On each side of a picking cart, one of these ties the front leg to the rear leg, low down. The legs are welded steel tubes, 25 mm wide across the cart and 40 mm along it, with their centres 566 mm apart. A sheet-metal plate that robots dock by lies against the legs' inner faces and needs a fixing halfway between them: an M5 screw right through this part, with a sleeve of 11 mm outside round it, pushed in from the plate's side. When a castor catches a floor joint, up to 1 kN passes along the part from leg to leg. The cart is used indoors on wet-scrubbed floors. 600 a year.

The legs are welded steel 25 mm wide, so a 25 mm wide steel tube lies flush with them on both faces, and the docking plate rests on all three without packing. I take 25 x 30 x 1.5 mm S235, saw it square to 526 mm, the clear space between the legs, and weld it in.

At the middle, one wall has a 5.5 mm hole for the screw and the wall on the plate's side an 11.2 mm hole for the sleeve. The sleeve then bears on the inside of the far wall, and the screw can't crush the tube. With both holes out, about 128 mm² of steel remain, and 1 kN gives about 8 MPa. Wall and height come from ease of welding and handling, not from strength. It is powder coated with the cart.

The model, in CadQuery:

```python
"""Leg rail."""

import cadquery as cq

CLEAR = {3: 3.4, 4: 4.5, 5: 5.5, 6: 6.6, 8: 9, 10: 11}
TUBE_T = 1.5
TUBE_R = 2
TUBE_W = 25
POST_L = 40
RAIL_H = 30
LEG_Y = 283
CRUSH_HOLE = 11.2


def tube(width, height, length):
    """Along z from 0."""
    outer = cq.Workplane("XY").rect(width, height).extrude(length).edges("|Z").fillet(TUBE_R)
    inner = (
        cq.Workplane("XY")
        .rect(width - 2 * TUBE_T, height - 2 * TUBE_T)
        .extrude(length)
        .edges("|Z")
        .fillet(TUBE_R - TUBE_T)
    )
    return outer.cut(inner)


LEG_RAIL_L = 2 * LEG_Y - POST_L
width = TUBE_W
height = RAIL_H
length = LEG_RAIL_L
heights = [LEG_RAIL_L / 2]

places = cq.Workplane("YZ").pushPoints([(0, z) for z in heights])

result = (
    tube(width, height, length)
    .cut(places.circle(CLEAR[5] / 2).extrude(-width))
    .cut(cq.Workplane("YZ").pushPoints([(0, z) for z in heights]).circle(CRUSH_HOLE / 2).extrude(width))
)
```
